The fixed back of a cutter's knife head, bolted to the carriage and carrying two rails. Positions are (across, up) in mm from the rails' midline and the plate's lower edge.

- Rails 12 wide, 145 long, at ±27, starting at 0; M3 x 8 screws from 10 up, every 25, reaching 4.5 below the rail.
- Carriage, at 46 across: M6 cap screws at 20, 85 and 138 (these vary by 3 mm) and 56; 4 mm dowel at 46.
- Spring block: M4 at (±8.5, 20.3).
- Switch: M2.5 at (0, 113) and (0, 123).
- Cylinder flange, screwed from behind: M4 at (-31, 158.5), (7, 158.5), (-2, 147.5).
- Cable clip: M3 at (43.5, 170).
- Slide's M4 cap screws, 7 mm heads, driven from behind at (±9.5, 100) and (±9.5, 122).
- Ball blocks pass 3 mm above the rails' feet, out to 40.5 across.
- Moment on the rails: 16 N m.
- Nothing below the lower edge.
- 400 a year.

The rails decide this piece: they must lie parallel, and every other position follows from them. I mill it from 6061 plate, 101.5 x 193 x 8 mm, with both rail seats and their holes in one set-up.

The seats are 12.1 wide and 1 mm deep. They run the full length, so the cutter passes straight through. They leave 7 mm of metal for rail screws that need 4.5.

The reamed 4 mm dowel hole sets the plate's place, and one M6 hole is round. They don't set its angle: an M6 screw has 0.3 mm of play each way in its 6.6 mm hole, and even at the top slot, 92 mm above the dowel, that lets the plate lean 0.2°. So the rails are squared to the cutter's bed with a dial indicator before the M6 screws are tightened. The other three M6 places are slots with 7.5 mm between end centres, which takes up the carriage's 3 mm. The M6 counterbores are 5 mm deep and leave 3 mm under the heads, which stand 1 mm proud, outside the blocks' path.

The flange's screw heads sink 4.4 mm into the back, so the plate lies flat on the carriage. Four 8 mm holes let the slide's screws and their key through.

The model, in build123d:

```python
"""Base plate, lying on its back: x runs across from the rails' midline, y up the plate from its lower edge, z from its back to its front. UP and DOWN here run along z."""

from typing import NamedTuple
from build123d import *

class Drilling(NamedTuple):
    """A hole that starts at a point and runs one way. head: (diameter, depth) of a counterbore; sink: diameter of a countersink."""
    at: tuple
    way: tuple
    d: float
    depth: float
    thread: float = 0
    thread_depth: float = 0
    head: tuple = (0, 0)
    sink: float = 0
    flat: bool = False
    reamed: bool = False


PITCH = {2.5: 0.45, 3: 0.5, 4: 0.7, 5: 0.8, 6: 1, 8: 1.25}
CLEARANCE = {2.5: 2.9, 3: 3.4, 4: 4.5, 5: 5.5, 6: 6.6}
UP = (0, 0, 1)
DOWN = (0, 0, -1)


def rectangle(x0, x1, y0, y1, r=0):
    return [(x0, y0, r), (x1, y0, r), (x1, y1, r), (x0, y1, r)]


def tapped(at, way, size, depth, through=False, lead=True):
    pitch = PITCH[size]
    return Drilling(at, way, round(size - pitch, 2 if size < 3 else 1), depth + (0 if through else 3 * pitch), size, depth, sink=lead * (size + 0.4))


def reamed(at, way, d, depth):
    return Drilling(at, way, d, depth, sink=d + 0.6, reamed=True)


EDGE = 0.5  # chamfer of the milled pieces
PLATE_X, PLATE_L, PLATE_T, PLATE_R = (-41, 60.5), 193, 8, 2.5
RAIL_X = (-27, 27)
RAIL_PITCH = 25
RAIL_END = 10
RAIL_L, RAIL_SEAT, RAIL_SEAT_W = 145, 1, 12.1
RAIL_Z = PLATE_T - RAIL_SEAT
RAIL_HOLES = range(RAIL_END, RAIL_L, RAIL_PITCH)
MOUNT_X, MOUNT_HOLE_Y, MOUNT_DOWEL_Y, MOUNT_SLOT_Y, MOUNT_SLOT = 46, 56, 46, (20, 85, 138), 7.5
MOUNT_HEAD = (11, 5)  # for M6 cap screws
POST_Y = 0.5
POST_SCREW_X = 8.5
POST_SCREW_Y = 19.8
HOUSING_Y = 81
HOUSING_L = 61
HOUSING_END = HOUSING_Y + HOUSING_L
SKIRT_L = 13
SADDLE_SCREW_X = 9.5
SADDLE_SCREW_Y = (6, 28)
ACCESS_D = 8
SWITCH_EYE = 4
SWITCH_SCREWS = (13, 23)
TARGET_Y = 104
TOP_SWITCH_Y = TARGET_Y - SWITCH_EYE
CLIP_SCREW = 7
PLATE_CLIP = (36.5, 170)
LIFT_Y = 162
FLANGE_T = 7
FLANGE_FOOT_X = (-8, 4)
FLANGE_Y = LIFT_Y - FLANGE_T
FLANGE_FOOT_L = FLANGE_Y - HOUSING_END - 0.5
DEPTH_X = -31
PLATE_HOLES = [*(tapped((x, y, RAIL_Z), DOWN, 3, RAIL_Z, True) for x in RAIL_X for y in RAIL_HOLES),
               *(tapped((k * POST_SCREW_X, POST_Y + POST_SCREW_Y, PLATE_T), DOWN, 4, PLATE_T, True) for k in (-1, 1)),
               *(tapped((0, TOP_SWITCH_Y + y, PLATE_T), DOWN, 2.5, PLATE_T, True) for y in SWITCH_SCREWS),
               *(Drilling((k * SADDLE_SCREW_X, HOUSING_Y + SKIRT_L + y, PLATE_T), DOWN, ACCESS_D, PLATE_T) for y in SADDLE_SCREW_Y for k in (-1, 1)),
               tapped((PLATE_CLIP[0] + CLIP_SCREW, PLATE_CLIP[1], PLATE_T), DOWN, 3, PLATE_T, True),
               Drilling((MOUNT_X, MOUNT_HOLE_Y, PLATE_T), DOWN, CLEARANCE[6], PLATE_T, head=MOUNT_HEAD, sink=MOUNT_HEAD[0] + 2 * EDGE),
               reamed((MOUNT_X, MOUNT_DOWEL_Y, PLATE_T), DOWN, 4, PLATE_T)]
FLANGE_SCREWS = [(DEPTH_X, FLANGE_T / 2), (7, FLANGE_T / 2), (sum(FLANGE_FOOT_X) / 2, 5 - FLANGE_FOOT_L)]
PLATE_BACK_HOLES = [Drilling((x, FLANGE_Y + y, 0), UP, CLEARANCE[4], PLATE_T, head=(8, 4.4)) for x, y in FLANGE_SCREWS]


def outline(points, plane=Plane.XY):
    """A sketch through points (x, y) or (x, y, corner radius)."""
    with BuildSketch(plane) as sketch:
        Polygon(*(p[:2] for p in points), align=None)
        for x, y, r in (p for p in points if len(p) > 2 and p[2]):
            fillet(sketch.vertices().sort_by_distance((x, y, 0))[0], r)
    return sketch.sketch


def drill(*holes):
    """Cuts holes with their counterbores, countersinks, threads and drill points."""
    for h in holes:
        steps = [(d / 2, deep) for d, deep in (h.head, (h.thread, h.thread_depth)) if d]
        steps += [(h.d / 2, h.depth)] * (not steps or steps[-1][1] < h.depth)
        wall = [(r, z) for (r, deep), start in zip(steps, [0] + [s[1] for s in steps]) for z in (start, deep)]
        if h.sink:
            wall[:1] = [(h.sink / 2, 0), (wall[0][0], h.sink / 2 - wall[0][0])]
        axis = Plane(h.at, z_dir=h.way)
        section = Plane(h.at, x_dir=axis.x_dir, z_dir=-axis.y_dir)
        revolve(outline([(0, 0), *wall, (0, h.depth + (0 if h.flat else 0.3 * h.d))], section), Axis(h.at, h.way), mode=Mode.SUBTRACT)


with BuildPart() as plate:
    extrude(outline(rectangle(*PLATE_X, 0, PLATE_L, PLATE_R)), PLATE_T)
    for width, depth in (MOUNT_HEAD, (CLEARANCE[6], PLATE_T)):
        with BuildSketch(Plane.XY.offset(PLATE_T)):
            with Locations(*((MOUNT_X, y) for y in MOUNT_SLOT_Y)):
                SlotCenterToCenter(MOUNT_SLOT, width, rotation=90)
        extrude(amount=-depth, mode=Mode.SUBTRACT)
    chamfer(plate.faces().sort_by(Axis.Z)[-1].edges(), EDGE)
    with BuildSketch(Plane.XY.offset(PLATE_T)):
        with Locations(*((x, PLATE_L / 2) for x in RAIL_X)):
            Rectangle(RAIL_SEAT_W, PLATE_L)
    extrude(amount=-RAIL_SEAT, mode=Mode.SUBTRACT)
    drill(*PLATE_HOLES, *PLATE_BACK_HOLES)

result = plate.part
```
